After the balls are in, a turntable's fixed ring is left with a 22 mm radial hole, running from its 145 mm bore to the raceway. The part wanted closes that hole. Balls 20 mm in diameter pass its end on a 222 mm circle, and it must neither carry them nor catch them. An 8 mm dowel pin, parallel to the ring's axis and 87.5 mm from it, comes up through the hole's centre line and is tight in the ring. It can be drawn only downwards, with the ring off its base. Nothing may stand into the bore, where cables pass. For service the part has to come out from the bore side, which is the only side within reach. The yearly need is 1,500.

The plug is a pin-locked cylinder, turned from 42CrMo4 bar. Its diameter is 21.97 mm, which leaves 0.03 mm in the hole, enough to slide in and too little to rock.

It is 35.5 mm long and ends 108 mm from the ring's axis. A ball mill cuts a groove across that end, curved along the ball circle and 0.3 mm clear of the balls at its floor. The gap narrows to 0.08 mm at the groove's rims. The balls cross the groove unloaded while their neighbours carry the ring.

The groove works only in line with the raceway. The pin's cross hole, 15 mm from the outer face, fixes both depth and angle. It is 8.2 mm wide, so the pin stays tight in the ring and loose in the plug.

An M6 thread, 6 mm deep in the outer face, takes a puller screw once the pin is out. The rims of both ends are broken by 0.5 mm. The edges of the groove and the cross hole are drawn sharp and must be deburred, as a loose burr would get among the balls.

CAD program (FreeCAD, mm):

```python
"""Plug. Closes the filling hole. Its groove lies a little below the raceway, so that it takes no load.

The origin is the centre of the outer face, and Z points to the balls. The ring's axis is parallel to Y, at Z = -72.5.
"""

import FreeCAD as App
import Part
from FreeCAD import Vector

BORE_D = 145
BASE_PCD = 175
RACE_R = 111
BALL_D = 20
PLUG_D = 22
PLUG_PLAY = 0.03
PLUG_L = 35.5
PLUG_RELIEF = 0.3
PULL_D, PULL_DRILL, PULL_DEEP, PULL_DRILL_DEEP = 6, 5, 6, 7.5
PIN_HOLE_D = 8.2
BREAK = 0.5

plug = Part.makeCylinder((PLUG_D - PLUG_PLAY) / 2, PLUG_L)
plug = plug.makeChamfer(BREAK, [e for e in plug.Edges if isinstance(e.Curve, Part.Circle)])

groove = Part.makeTorus(RACE_R - PLUG_RELIEF, BALL_D / 2)
groove.Placement = App.Placement(Vector(0, 0, -BORE_D / 2), App.Rotation(Vector(1, 0, 0), 90))
plug = plug.cut(groove)

pin_hole = Part.makeCylinder(
    PIN_HOLE_D / 2, PLUG_D, Vector(0, -PLUG_D / 2, (BASE_PCD - BORE_D) / 2), Vector(0, 1, 0)
)
plug = plug.cut(pin_hole)

plug = plug.cut(Part.makeCylinder(PULL_DRILL / 2, PULL_DRILL_DEEP))
plug = plug.cut(Part.makeCylinder(PULL_D / 2, PULL_DEEP))

result = plug
Part.show(result)
```
